- Joins a gearmotor's shaft to a plastic robot wheel and carries that wheel.
- Datum: z along the shaft, from the coupling's motor end towards the wheel.
- Shaft: 6 mm, 5.5 mm across its flat. Its tip is at z 12.5, and the flat runs back 12 mm from there. The gearbox bush ends at z -2.5.
- Wheel: seats on a face at z 19, with a socket for a hexagon 8 mm across flats and 9 mm deep. Beyond it is a 6.9 mm eye. An M4 x 8 screw clamps the wheel through a washer whose inner face is at z 29.6.
- Loads: 0.6 N m at stall; 57 N across the axle at z 28; 12.5 N along the axle at 48 mm radius.
- The wheel comes off often, while the coupling stays on the shaft.
- Indoors; 8,000 a year.

Threads that are used often and a bending load call for metal. Free-cutting steel 11SMnPb30 suits a bar lathe at 8,000 a year; nickel keeps it from rusting.

The body is 11 mm in diameter and 19 mm long, and its end is the shoulder for the wheel. The 6 mm bore is 12.2 mm deep, so the shaft's chamfer stops on its end. An M2.5 screw at z 3.5 bears on the flat, with 2.5 mm of wall for its thread.

The hexagon is 7.95 mm across flats and 8.5 mm long, with corners turned to 9 mm. At its root the bending is 57 N x 9 mm + 12.5 N x 48 mm = 1.1 N m. On about 50 mm³ that is 22 MPa.

A 6.5 mm spigot goes on through the eye and ends at z 29.3, 0.3 mm short of the washer. The M4 screw therefore clamps the wheel, not the spigot.

The model, in CadQuery:

```python
"""Coupling. Bored for a 6 mm shaft with a flat toward +y; hexagon and M4 thread for the wheel."""

import math

import cadquery as cq

SHAFT_D = 6
OUTER_WEB = 2.2
INNER_FLOOR = 9
HEX_AF = 8
HEX_PLAY = 0.05
SPOT = 0.6
COUPLING_D = 11
COUPLING_L = 19
GRIP_Z = 3.5
GRIP_D = 2.5
COUPLING_BORE_L = 12.2  # the shaft's chamfer stops on the bore's end
HEX_L, HEX_CORNER_D, TAP_L = INNER_FLOOR - 0.5, 9, 9
WASHER_Z = OUTER_WEB - SPOT
SPIGOT_D, CLAMP_GAP = 6.5, 0.3  # the spigot ends short of the washer, so the wheel screw (0.5 N m, 500 N) clamps both hub halves on the shoulder
SPIGOT_END = COUPLING_L + INNER_FLOOR + WASHER_Z - CLAMP_GAP

r, bore, tip, step, spigot, end = COUPLING_D / 2, SHAFT_D / 2, HEX_CORNER_D / 2, COUPLING_L + HEX_L, SPIGOT_D / 2, SPIGOT_END
coupling = (
    cq.Workplane("XZ")
    .polyline([
        (bore + 0.3, 0), (r - 0.4, 0), (r, 0.4), (r, COUPLING_L), (tip, COUPLING_L), (tip, step - 0.7), (tip - 0.7, step),
        (spigot, step), (spigot, end - 0.3), (spigot - 0.3, end), (2, end), (2, end - TAP_L), (1.65, end - TAP_L), (1.65, COUPLING_BORE_L + 1.25),
        (bore - 0.1, COUPLING_BORE_L + 0.5), (bore - 0.1, COUPLING_BORE_L), (bore, COUPLING_BORE_L), (bore, 0.3),
    ])
    .close()
    .revolve(360, (0, 0), (0, 1))
)
hexagon = (
    cq.Workplane("XY")
    .workplane(offset=COUPLING_L)
    .circle(r)
    .polygon(6, (HEX_AF - HEX_PLAY) / math.cos(math.pi / 6))
    .extrude(HEX_L)
)
grip = cq.Workplane("XZ").moveTo(0, GRIP_Z).circle(GRIP_D / 2).extrude(-r)

result = coupling.cut(hexagon).cut(grip)
```
